A cable trunk rises through the hollow base axis of a robot and twists ±167° below its first clip, so that clip should sit as high as we can get it. Datum: the base axis and the turret's machined seat; x forward, y left. Hold the 27 mm trunk upright near (−5, 3), and a 21 mm branch upright near (−17, −72), both 196 mm above the seat.

The clips take one M6 screw each. The trunk's eye lies 23.5 mm beside its screw and 15.5 mm off the clip's face; the branch's lies 20.5 and 12.5, and its band is 25 mm across outside. Two M6 threads in the seat, at (−58, 130) and (−82, 130), are yours. A 130 mm square motor, turned 30°, stands at (−92, −53) and is 152 mm high. At the clips' height the robot's lower arm swings past, to the right of y = −92. Allow 50 N at the clips. 800 a year, in a dusty welding cell.

The mounting threads are on the left and the clips are near the middle and right, with a motor in between. So the bracket is an arch: a foot, a 44 mm wide leg beside the motor, and an arm across the top. Where it crosses the motor, the arm's lower edge is 184 mm above the seat, which leaves 32 mm.

One laser-cut blank of 7.94 mm S235 with a single 90° bend does it. The thickness lets the M6 clip screws thread straight into the sheet. 50 N at 196 mm bends the leg with 9.8 N m, or about 21 MPa. At the branch the same load acts 202 mm to the side of the leg's middle and twists it with 10.1 N m, or 12 MPa of shear. Together that is about 30 MPa, of the 235 at which the steel yields. The arm is 24 mm deep as far as 112 mm from the branch, where 50 N bends it with 5.6 N m, or 22 MPa.

The trunk's clip sits on the arm's front face, 20 mm behind the axis. The branch's sits turned round on the rear face, 28 mm behind it, and its eye reaches 10.5 mm forward from there, past the arm's end. The arm ends 7.5 mm past the branch's screw, because the clip's band begins 8 mm from it. The leg has a 24 mm hole, which holds nothing.

The trunk twists 2 mm from the arm's edge just below its clip, and the branch runs 2.5 mm from the arm's end. Edges as sharp as the laser leaves them could chafe through the jackets, so the whole outline is rounded by 1 mm on both faces, while the blank is still flat. Nothing hangs from the arm beside the trunk either: its lower edge stays at 184 mm until 40 mm left of the axis, and only from there slopes down to the leg.

The part in CadQuery (millimetres):

```python
"""Harness bracket. The origin lies on the turret's seat, 96 mm behind the base axis."""

import math
import cadquery as cq

CLEAR = {6: 6.6}
HEAVY = 7.94
HEAVY_BEND = 10

ARCH_HOLES = [(x, 130) for x in (-58, -82)]
ARCH_FLATS, ARCH_START = (58, 190), -96
ARCH_CLIPS = [(y, 196) for y in (26, -52)]  # at the very top, so that the trunk has its greatest length to twist in; the second keeps its branch off the lower arm
ARCH_ROUND = 1  # the outline's edges, since the trunk twists 2 mm from them and the branch runs 2.5 mm from them

foot = ARCH_FLATS[0]
bend = HEAVY_BEND + HEAVY  # outer radius
inner = foot + HEAVY_BEND  # the upright's rear face
top, tip = bend + ARCH_FLATS[1], ARCH_CLIPS[1][0] - 7.5
diagonal = math.sqrt(0.5)

# Foot and bend
strip = (
    cq.Workplane("XZ", origin=(0, 152, 0))
    .moveTo(0, 0)
    .lineTo(foot, 0)
    .threePointArc((foot + bend * diagonal, bend - bend * diagonal), (foot + bend, bend))
    .lineTo(inner, bend)
    .threePointArc((foot + HEAVY_BEND * diagonal, bend - HEAVY_BEND * diagonal), (foot, HEAVY))
    .lineTo(0, HEAVY)
    .close()
    .extrude(152 - 108)
    .edges("|Z and <X")
    .fillet(5)
)

# Upright with its arm
upright = (
    cq.Workplane("YZ", origin=(inner, 0, 0))
    .polyline([(108, bend), (108, top - 50), (40, top - 24), (tip, top - 24), (tip, top), (152, top), (152, bend)])
    .close()
    .extrude(HEAVY)
    .edges("|X")
    .edges(cq.selectors.BoxSelector((inner - 1, 39, top - 51), (inner + HEAVY + 1, 109, top - 23)))
    .fillet(30)
    .edges("|X")
    .edges(">Z or <Y")
    .fillet(5)
)

# All round the outline, but not across the thickness or along the bend
piece = strip.union(upright)
piece = piece.edges().filter(
    lambda e: abs(e.Length() - HEAVY) > 0.01 and abs(e.Length() - (152 - 108)) > 0.01
).fillet(ARCH_ROUND)

foot_holes = (
    cq.Workplane("XY", origin=(0, 0, -1))
    .pushPoints([(x - ARCH_START, y) for x, y in ARCH_HOLES])
    .circle(CLEAR[6] / 2)
    .extrude(HEAVY + 2)
)
clip_holes = (
    cq.Workplane("YZ", origin=(inner - 0.5, 0, 0))
    .pushPoints(ARCH_CLIPS)
    .circle(6 / 2)
    .extrude(HEAVY + 1.5)
)
harness_hole = (
    cq.Workplane("YZ", origin=(inner - 1, 0, 0))
    .center(126, top - 28)
    .circle(24 / 2)
    .extrude(HEAVY + 2)
)

result = piece.cut(foot_holes).cut(clip_holes).cut(harness_hole)
```
